Needed: 200,000 backs a year for a drone's camera housing, which tilts from level to 90 degrees down close under a flat deck. The origin is on the tilt axis at mid-width, with x along the axis, y up and z forward. The front half ends at z = 0 with an outline of 22.6 x 16.4 mm and 4.4 mm corners, and has 1.1 mm pilot holes, 5 mm deep, at x = 3.6, y = ±5.5. The deck is 8.5 mm above the axis. Fixed 8.8 mm trunnions enter both sides to x = ±9.7, and the positive one carries an upright lug, 1.4 mm wide and 5.6 mm in reach, that must end the downward tilt. A 6 mm gear motor on the axis, from x = -6.6 to 12.2, has to be held between the halves.

As the camera looks down, its back turns up past the deck. A box-shaped back would strike it, so this half is a barrel about the tilt axis with a radius of 8.15 mm, 0.35 mm clear of the deck at every angle.

It is injection moulded in ABS with 1.1 mm walls. Two ribs with half-round seats close over the motor, which is glued to the front half, and half of each 9 mm trunnion hole lies in the seam. Beside the positive hole a notch gives the lug a quarter turn of room; its lower edge meets the lug at 90 degrees.

The screws enter from behind through columns that stand on the barrel's wall. Their heads seat 1.5 mm behind the seam, so a 5 mm screw reaches 3.5 mm into the front half. The wells widen toward the back, so the mould's pins draw straight out.

CAD program (CadQuery, mm):

```python
"""Camera rear."""

import math
import cadquery as cq

THIN = 1.1                                  # walls and ribs
FINE_DRAFT = 0.6                            # columns, ribs and screw wells
SMALL_CLEAR = 1.6
SMALL_WELL = 3.1
CAMERA_W = 22.6
CAMERA_H = 16.4
CAMERA_R = 4.4
CAMERA_DRAFT = 3
CAMERA_SCREW = (3.6, 5.5)
TILT_MOTOR_D = 6
TILT_MOTOR_X = (-6.6, 12.2)
CRADLES_X = (-0.2, 7.6)
TRUNNION_D = 8.8
TRUNNION_END = 9.7
LUG_R = 5.6
LUG_W = 1.4


def slope(degrees):
    return math.tan(math.radians(degrees))


CAMERA_SCREWS = [(CAMERA_SCREW[0], side * CAMERA_SCREW[1]) for side in (1, -1)]


def screw_posts(d, z0, z1):
    """Round posts at the camera's screws, d across at z0 and widened by the fine draft down to z1."""
    height = z0 - z1
    cone = cq.Solid.makeCone(
        d / 2, d / 2 + height * slope(FINE_DRAFT), height, cq.Vector(0, 0, z0), cq.Vector(0, 0, -1)
    )
    return cq.Workplane("XY").pushPoints(CAMERA_SCREWS).eachpoint(cone)


def camera_plan(depth=0):
    return (
        cq.Sketch()
        .rect(CAMERA_W - 2 * depth, CAMERA_H - 2 * depth)
        .vertices()
        .fillet(CAMERA_R - depth)
        .reset()
    )


def trunnion_seats():
    """The camera's two bearing holes. The fixed trunnion's lug swings in the notch beside the one at positive x and ends the tilt"""
    start = TRUNNION_END - 0.2
    length = CAMERA_W / 2 + 1 - start
    right = cq.Workplane("YZ", origin=(start, 0, 0))
    left = cq.Workplane("YZ", origin=(-start, 0, 0))
    side = 2 * LUG_R + LUG_W / 2
    notch = (
        right.circle(LUG_R + 0.3).extrude(length)
        .intersect(
            cq.Workplane("YZ", origin=(start, 0, 0))
            .moveTo(-LUG_W / 2, -2 * LUG_R)
            .rect(side, side, centered=False)
            .extrude(length)
        )
    )
    seat = cq.Workplane("YZ", origin=(start, 0, 0)).circle(TRUNNION_D / 2 + 0.1).extrude(length)
    return seat.union(notch).union(left.circle(TRUNNION_D / 2 + 0.1).extrude(-length))


def cradles(depth):
    """Two ribs from the seam down to the depth"""
    width = TILT_MOTOR_D + 2.4
    grow = 2 * depth * slope(FINE_DRAFT)
    rib = (
        cq.Workplane("XY")
        .rect(THIN, width)
        .workplane(offset=-depth)
        .rect(THIN + grow, width + grow)
        .loft(ruled=True)
    )
    return rib.translate((CRADLES_X[0], 0, 0)).union(rib.translate((CRADLES_X[1], 0, 0)))


def camera_back(depth):
    """The rear half: a barrel about the tilt axis, so that it turns under the deck."""
    far = camera_plan(depth + CAMERA_H * slope(CAMERA_DRAFT))
    barrel = cq.Workplane("YZ").circle(CAMERA_H / 2 - depth - 0.05).extrude(CAMERA_W, both=True)
    return (
        cq.Workplane("XY")
        .placeSketch(camera_plan(depth), far.moved(cq.Location(cq.Vector(0, 0, -CAMERA_H))))
        .loft(ruled=True)
        .intersect(barrel)
    )


wells = (
    cradles(CAMERA_H)
    .union(screw_posts(SMALL_WELL + 1.6, 0, -CAMERA_H))
    .intersect(camera_back(THIN / 2))
)

# Seat for the tilt motor, half in each half
motor = (
    cq.Workplane("YZ", origin=(TILT_MOTOR_X[0], 0, 0))
    .circle((TILT_MOTOR_D + 0.05) / 2)
    .extrude(TILT_MOTOR_X[1] - TILT_MOTOR_X[0])
)

rear = (
    camera_back(0)
    .cut(camera_back(THIN))
    .union(wells)
    .cut(screw_posts(SMALL_WELL - 0.2, -1.5, -CAMERA_H))
    .cut(cq.Workplane("XY").pushPoints(CAMERA_SCREWS).circle(SMALL_CLEAR / 2).extrude(-2))
    .cut(motor)
    .cut(trunnion_seats())
)

result = rear
```
